A short pipe is wanted to take cold R134a from a capillary to the evaporator in a bath's tank. Origin on the bench under the bath's centre; x right seen from the rear, y forward, z up, mm.
- Evaporator: a stub of 6.5 bore ends at (16, −162, 402), open to the rear. Overlap 8, brazed.
- Capillary: 1.8 outside, leaves its coil near (97, −166, 170). It must reach 25 straight into the pipe, through a bush 4.65 across and 8 long. You choose where they meet.
- Tank jacket: foam, spoiled above 150 °C, rear face y = −158, underside z = 232. It is already fitted when the capillary is brazed.
- Suction line: 18 across with its lagging, runs along x at y = −179, z = 200.
- Cabinet: inner face y = −196.3. A handle's backing plate on it reaches y = −193.3, from x = −85 to 85 and z = 331 to 371.

Lagging makes this pipe 18 across as well. It sees −24 °C in use, and the stub can reach 200 °C. Volume is 1,500 a year.

The torch decides the route. A capillary joint up at the stub would be brazed right behind the foam, so the pipe first drops 184 mm and then turns sideways. The joint ends up at x = 60, z = 218, which is 14 mm lower than the jacket's underside.

That height also lays this pipe's lagging on the suction line's: both are 18 mm across, and their centres are 18 mm apart. At y = −179 the lagging has 12 mm to the jacket and 8 mm to the cabinet, or 5 mm where it passes the handle's backing plate.

I use copper tube, 6.35 × 0.8 mm, CNC-bent. It fits the stub's 6.5 mm bore with 0.15 mm for solder, and its own 4.75 mm bore takes the bush with 0.1 mm.

Both bends have a 13 mm radius, about two diameters. The last straight is 31 mm long, so the capillary's 25 mm go in without meeting a bend. The first is 12 mm, enough for the 8 mm overlap.

The model, in FreeCAD:

```python
"""Feed line."""

import math

import FreeCAD as App
import Part
from FreeCAD import Vector

LINE_D = 6.35
LINE_WALL = 0.8
LINE_R = 13
LAP = 8
STUB_X, STUB_Y, STUB_Z = 16, -162, 402  # the evaporator's ends, welded through the tank's wall
REAR_RUN = -179
SUCTION_LOOP = (-84, 60, 200)
LAGGING_D = 18
FEED = Vector(60, REAR_RUN, SUCTION_LOOP[2] + LAGGING_D)  # where the capillary is brazed in, well away from the jacket
FEED_BENDS = [(STUB_X, REAR_RUN, z) for z in (STUB_Z, FEED.z)]
FEED_LINE = ([(STUB_X, STUB_Y + LAP, STUB_Z), *FEED_BENDS, FEED], LINE_R, LINE_D, LINE_WALL)


def bent_wire(points, radius):
    """A polyline with its corners rounded."""
    edges = []
    start = points[0]
    for before, corner, after in zip(points, points[1:], points[2:]):
        a = (corner - before).normalize()
        b = (after - corner).normalize()
        half = a.getAngle(b) / 2
        setback = radius * math.tan(half)
        arc_start = corner - a * setback
        arc_end = corner + b * setback
        arc_middle = corner + (b - a).normalize() * (radius / math.cos(half) - radius)
        edges.append(Part.makeLine(start, arc_start))
        edges.append(Part.Arc(arc_start, arc_middle, arc_end).toShape())
        start = arc_end
    edges.append(Part.makeLine(start, points[-1]))
    return Part.Wire(edges)


def tube(path, radius, d, wall=None):
    """A bent tube or rod that starts at the origin."""
    points = [Vector(p) - Vector(path[0]) for p in path]
    centre = bent_wire(points, radius)

    def rod(r):
        profile = Part.Wire([Part.makeCircle(r, points[0], points[1] - points[0])])
        return centre.makePipeShell([profile], True, False)

    bent = rod(d / 2)
    if wall:
        bent = bent.cut(rod(d / 2 - wall))
    return bent


result = tube(*FEED_LINE)
Part.show(result)
```
